Each rod eye on a robot arm turns on two small ball bearings, side by side on a 15 mm pin. Something must clamp their inner rings and keep the eye on the pin.

Datum: the outer face of the outer bearing, outward positive. The inner ring is about 20.4 mm across. The pin ends 0.5 mm inside the datum and has an M8 thread, 15 deep. The eye turns: its face stands at +3. On two of the four, a circlip inside it leaves 24 mm free between its ears; on the others, the eye's bore is 28 mm there. Keep about 1 mm clear of the eye.

The sideways load is small, but the joint swings all day and must stay tight. The outer end should have no sharp or projecting screw. Four per robot, 2,400 a year.

This is a stepped washer for an M8 screw, turned and parted from 6061 bar.

The nose is 20 mm across, so it presses on the inner ring only and passes the circlip's ears with 2 mm to spare. It is 4 mm long. The wider body therefore starts 1 mm outside the moving eye. Because the pin stops short of the bearings, the screw clamps the rings and not the pin's end.

The body is 30 mm across, which covers much of the eye's opening. Overall length is 16 mm. A counterbore 16 mm across and 9 mm deep hides the 8 mm high screw head and leaves 7 mm of metal under it. An M8 × 20 screw then has 12.5 mm in the pin. It goes in with thread locker, because so short a screw stretches too little to stay tight by itself while the joint swings. The outer edge has a 1 mm chamfer.

The part in FreeCAD (millimetres):

```python
"""Pin collar."""

import FreeCAD as App
import Part
from FreeCAD import Vector

CLEAR = {3: 3.4, 4: 4.5, 5: 5.5, 6: 6.6, 8: 9, 10: 11, 12: 13.5}
ROD_BEARING = (15, 32, 9)  # 6002
EYE_W = 24
LUG_GAP = 1
PIN_D = 20
COLLAR_D, COLLAR_L = 30, 16

PIN_SHOULDER = LUG_GAP + (EYE_W - 2 * ROD_BEARING[2]) / 2  # the nose's length: the eye's face stands 3 beyond the bearing, and the body starts 1 beyond that
COLLAR_CHAMFER = 1
SINK_D, SINK_DEPTH = 16, 9

nose = Part.makeCylinder(PIN_D / 2, PIN_SHOULDER)
body = Part.makeCylinder(COLLAR_D / 2, COLLAR_L - COLLAR_CHAMFER - PIN_SHOULDER, Vector(0, 0, PIN_SHOULDER))
rim = Part.makeCone(COLLAR_D / 2, COLLAR_D / 2 - COLLAR_CHAMFER, COLLAR_CHAMFER, Vector(0, 0, COLLAR_L - COLLAR_CHAMFER))
collar = nose.multiFuse([body, rim]).removeSplitter()

hole = Part.makeCylinder(CLEAR[8] / 2, COLLAR_L + 2, Vector(0, 0, -1))
sink = Part.makeCylinder(SINK_D / 2, SINK_DEPTH + 1, Vector(0, 0, COLLAR_L - SINK_DEPTH))
collar = collar.cut(hole).cut(sink).removeSplitter()

result = collar
Part.show(result)
```
